A flipper arm's hub slides onto the squared end of a 45 mm shaft and has to be kept from coming off. The square is 36 mm across flats. The hub's end face stands 0.3 mm beyond the shaft's, and is flat out to 53 mm diameter. In the shaft's end are two M6 threads, 8 mm either side of its centre. When the robot slides sideways, the arm may pull outward with 2.6 kN. A cover disc with a 58 mm hole surrounds the place, and nothing should stand out more than 10 mm, screw heads included. Rock scrapes past. We use 120 a year.

A plain round plate does this. At 44 mm diameter it laps each flat of the 36 mm square by nearly 4 mm, so it bears on the hub. It stays 7 mm clear of the cover disc's hole all round.

The shaft ends 0.3 mm short of the hub's face, so the screws draw the plate onto the hub and hold it without end play. The two holes are 6.6 mm, on the shaft's threads. Two screws also keep the plate from turning loose, and share the 2.6 kN at 1.3 kN each.

It is 5 mm thick. With M6 button heads it stands out a little over 8 mm, within the limit. S235 plate is enough for a piece this small and thick. It is laser-cut with its holes, tumbled so that no sharp edge is left, and powder-coated.

CAD program (CadQuery, mm):

```python
"""Shaft cap."""

import cadquery as cq

CAP_D = 44
CAP_T = 5
CAP_SCREWS = 8
CLEARANCE = {3: 3.4, 4: 4.5, 5: 5.5, 6: 6.6, 8: 9, 10: 11, 12: 13.5}

CAP_HOLES = [(0, -CAP_SCREWS), (0, CAP_SCREWS)]

result = (
    cq.Workplane("XY")
    .circle(CAP_D / 2)
    .pushPoints(CAP_HOLES)
    .circle(CLEARANCE[6] / 2)
    .extrude(CAP_T)
)
```
